This is the petrol tank of a mulcher that works on 45-degree banks; it must hold 18 litres. It stands on a flat steel tray, between side stops 681 mm apart. Lengths count rearward from an upright wall, heights from the tray. The next unit begins at 277 mm. A sheet cover slopes above from 229 mm high, at 50 mm, down to 136 mm, at 270 mm. The filler neck, a 60 mm ring with a 44 mm spigot, is welded on 120 mm right of the middle, at 125 mm, its seat 186 mm high. A fuel cock with a rubber bushing for a 20 mm hole in a 5 mm wall sits on the middle line at 95 mm. Two 30 mm hold-down bands cross the top, 250 mm to either side. The machine shakes. The yearly need is 120.

At 120 a year a blow mould would never pay, and a welded steel tank would rust and could crack at its seams from vibration. Rotomoulded HDPE gives a seamless hollow body from a cheap mould. It asks for an even wall and round edges: 5 mm, which is what the cock's bushing grips, and 25 mm radii outside.

The tank is 660 mm wide and 220 mm deep. Its top follows the cover, from 194 mm high in front to 102 mm at the rear. Inside that makes about 18.4 litres to the brim when new, so 18 can be filled with some air left.

The width leaves room to swell. A tank of 680 mm would go between the stops with 1 mm to spare, but polyethylene swells by about 2% in petrol, which is 14 mm on that width, so it would jam and bulge. The 660 mm become 673 mm when swollen, and the other 8 mm are for the moulding's tolerance.

The filler needs a level seat on this sloping top, so a 60 mm round boss is moulded up to 186 mm. Its 44 mm hole and the cock's 20 mm hole are bored afterwards. Both openings are in the top: a leaking seal drips only when the machine leans, not all day. The flat floor spreads the weight on the tray.

The model, in build123d:

```python
"""Fuel tank.

x points left from the middle, y to the rear, z up. The upright wall is at y = 365, the tray at z = 366 (HULL_Z).
"""

import math
from build123d import *

LEFT, RIGHT, REAR, FRONT, UP, DOWN = (Vector(v) for v in ((1, 0, 0), (-1, 0, 0), (0, 1, 0), (0, -1, 0), (0, 0, 1), (0, 0, -1)))
STAND = (Align.CENTER, Align.CENTER, Align.MIN)
HULL_Z = 366
FUEL_W, FUEL_FRONT, FUEL_REAR, FUEL_HIGH, FUEL_LOW, FUEL_WALL, FUEL_R = 660, 415, 635, 560, 468, 5, 25  # FUEL_W: swells by 2% in petrol, between stops 681 apart
FILLER = (-120, 490)
FILLER_D = 60
FILLER_HOLE = 44
FILLER_Z = 552
FILLER_ROOT = 3
COCK_AT = -70
COCK_HOLE = 20


def at(point, way=UP, x_dir=None):
    """A place with its z along way."""
    return Location(Plane(origin=point, z_dir=way, x_dir=x_dir))


def outline(points, radius=0, mode=Mode.ADD):
    """Draws a polygon with rounded corners into the open sketch."""
    face = Face(Wire.make_polygon(points))
    face = face if face.normal_at().Z > 0 else Face(Wire.make_polygon(points[::-1]))
    add(face.fillet_2d(radius, face.vertices()) if radius else face, mode=mode)


def pierce(points, way, d, depth=12):
    """Cuts holes through one wall of the open part."""
    with Locations(*(at(p, way) for p in points)):
        Cylinder(d / 2, depth, mode=Mode.SUBTRACT)


def round_bar(d, low, high, mode=Mode.ADD):
    """A step of a turned piece along z, or of its bore."""
    with Locations((0, 0, low)):
        Cylinder(d / 2, high - low, align=STAND, mode=mode)


FUEL_TOP = Plane(origin=(0, (FUEL_FRONT + FUEL_REAR) / 2, (FUEL_HIGH + FUEL_LOW) / 2), x_dir=LEFT, z_dir=(0, FUEL_HIGH - FUEL_LOW, FUEL_REAR - FUEL_FRONT))
COCK = FUEL_TOP.shift_origin(FUEL_TOP.from_local_coords((0, COCK_AT)))


def fuel_tank_body(wall):
    """The tank's outside, or with wall the room in it."""
    slope = (FUEL_HIGH - FUEL_LOW) / (FUEL_REAR - FUEL_FRONT)
    drop = wall * math.hypot(1, slope)
    with BuildPart() as body:
        with BuildSketch(Plane.YZ):
            outline([(FUEL_FRONT + wall, HULL_Z + wall), (FUEL_REAR - wall, HULL_Z + wall), (FUEL_REAR - wall, FUEL_LOW + slope * wall - drop), (FUEL_FRONT + wall, FUEL_HIGH - slope * wall - drop)])
        extrude(amount=FUEL_W / 2 - wall, both=True)
        fillet(body.edges(), FUEL_R - wall)
        with Locations(FILLER):
            round_bar(FILLER_D - 2 * wall, FUEL_LOW, FILLER_Z - wall)
        fillet(body.edges().filter_by(GeomType.ELLIPSE), FILLER_ROOT + wall)
    return body.part


with BuildPart() as tank:
    add(fuel_tank_body(0))
    add(fuel_tank_body(FUEL_WALL), mode=Mode.SUBTRACT)
    pierce([(*FILLER, FILLER_Z)], UP, FILLER_HOLE, 4 * FUEL_WALL)
    pierce([COCK.origin], COCK.z_dir, COCK_HOLE, 4 * FUEL_WALL)

result = tank.part
```
